On a floor-standing machine that cuts steel plate with a torch, sparks and small offcuts fly out under the middle of the front end, where people pass; this part closes that opening over a width of at least 850 mm. Measured from the floor and from the front face of the lower cross tube, that tube is 60 mm high and 120 mm deep, and an 80 mm square tube runs above it with its underside at 370 mm and its front face 3 mm further back; both are mild steel, have outer corners rounded to 6 mm, and are painted once the frame is complete. It carries no load except knocks from boots and trolleys, must not stand proud of either tube, and 12 are needed a year.

The opening is 370 - 60 = 310 mm high. A panel that filled it exactly would have no play: where a welded frame comes out even 1 mm low, it wouldn't go in. So I make the panel 308 mm high. Its top and bottom edges are welded to the two tubes and painted with them; the welds bridge the 1 mm that this leaves at each edge. DC01 sheet welds and bends easily, and 2 mm stands up to a boot.

I make it 950 mm wide, 100 mm more than asked. The two upright edges have no tube behind them, so each is bent back by 25 mm. That stiffens them and turns the cut edge away from people's legs. The panel's face sits 9 mm behind that of the lower tube, and so 6 mm behind that of the upper one, where the rounding of its corner ends and the flat begins. From there the returns fit on both tubes, which are 80 and 120 mm deep. The long edges stay plain, since the tubes hold them.

It is one laser-cut blank with two bends and no holes. For 12 a year it needs no tool of its own.

The model, in CadQuery:

```python
"""Front panel. z = 0 is its lower edge, 61 above the floor; y = 0 is its front face, 9 behind that of the lower tube, and +y points into the machine."""

import cadquery as cq

SHEET = 2
FRAME_H = 450
TIE = (120, 60, 3)
BAR = (80, 80, 3)
PANEL_W = 950
PANEL_GAP = 1  # at the top and bottom edges, so that the panel goes in where the frame comes out low; the welds bridge it
PANEL_H = FRAME_H - BAR[1] - TIE[1] - 2 * PANEL_GAP
PANEL_RETURN = 25

# Sheet bent at an inside radius of one thickness
inside = (
    cq.Workplane("XY", origin=(0, SHEET, 0))
    .box(PANEL_W - 2 * SHEET, PANEL_RETURN, PANEL_H, centered=(True, False, False))
    .edges("|Z")
    .edges("<Y")
    .fillet(SHEET)
)

panel = (
    cq.Workplane("XY")
    .box(PANEL_W, PANEL_RETURN, PANEL_H, centered=(True, False, False))
    .edges("|Z")
    .edges("<Y")
    .fillet(2 * SHEET)
    .cut(inside)
)

result = panel
```
